Four feet carry the removable sheet-steel body of a cart on its chassis deck. Design the foot; 800 are used a year.

Origin: the fixing screw's axis, on the deck's top face. Outboard is toward the body's side wall.

- The side wall's inner face stands 20.8 mm outboard; the wall is 1.2 mm steel and reaches well above the deck.
- The deck's flat top ends 12 mm outboard, where it bends down.
- An M6 screw comes up through an 8 mm hole in the deck. No one can hold a nut from inside once the body is on.
- A post stands 48 mm inboard.
- Worst load: 350 N down through the side wall, from the body's weight and a person leaning over one foot.
- The body is taken off for service, so the thread must survive repeated use.

The wall stands about 9 mm outside the deck's flat top, so the foot has to reach inward and carry a small bending load. An angle in 2 mm DC01 does this with one bend: 25 mm up the wall, where it is welded, and 33 mm inward over the deck.

Its length of 70 mm spreads the load: 350 N × 8.8 mm on 70 × 2²/6 = 47 mm³ gives about 66 MPa. The inner edge is 12 mm past the screw, far from the post.

An 8.7 mm hole, 20.8 mm from the wall, takes an M6 clinch nut pressed in from above. It cannot turn or drop, so the screw needs access from below only, and its steel thread lasts longer than one cut in 2 mm sheet. The deck's 8 mm hole leaves 1 mm of play all round for the welded body.

CAD program (build123d, mm):

```python
"""Shell ledge. An angle inside the side skin, by which the shell stands on the deck. x points outboard from the side wall's inner face, so the screw's axis is at x = -20.8; z = 0 is the deck's top face"""

from build123d import *

WIDTH = 500
SKIN = 1.2
LEDGE_T = 2
LEDGE_L = 70
LEDGE_W = 33
LEDGE_H = 25
LEDGE_SCREW_X = 228
CLINCH = {4: (5.4, 7.9, 2), 5: (6.4, 8.7, 2), 6: (8.7, 11, 4)}  # hole, body, height


def folded(plane, t, r, *points):
    """The section of sheet t thick that lies left of a line with sharp corners, bent to an inside radius r."""
    line = [Vector(*p) for p in points]
    left = [Vector(0, 0, 1).cross(b - a).normalized() for a, b in zip(line, line[1:])]
    other = [line[0] + left[0] * t, *(p + (a + b) * t / (1 + a.dot(b)) for p, a, b in zip(line[1:], left, left[1:])), line[-1] + left[-1] * t]
    with BuildSketch(plane) as sketch:
        Polygon(*[(p.X, p.Y) for p in line + other[::-1]], align=None)
        for p, q, a, b in zip(line[1:], other[1:], left, left[1:]):
            for corner, radius in zip((p, q) if a.cross(b).Z > 0 else (q, p), (r + t, r)):
                fillet(sketch.vertices().sort_by_distance(corner)[0], radius)
    return sketch.sketch


with BuildPart() as part:
    extrude(folded(Plane.XZ, LEDGE_T, LEDGE_T, (-LEDGE_W, 0), (0, 0), (0, LEDGE_H)), LEDGE_L / 2, both=True)
    with Locations((LEDGE_SCREW_X - WIDTH / 2 + SKIN, 0)):
        Hole(CLINCH[6][0] / 2)

result = part.part
```
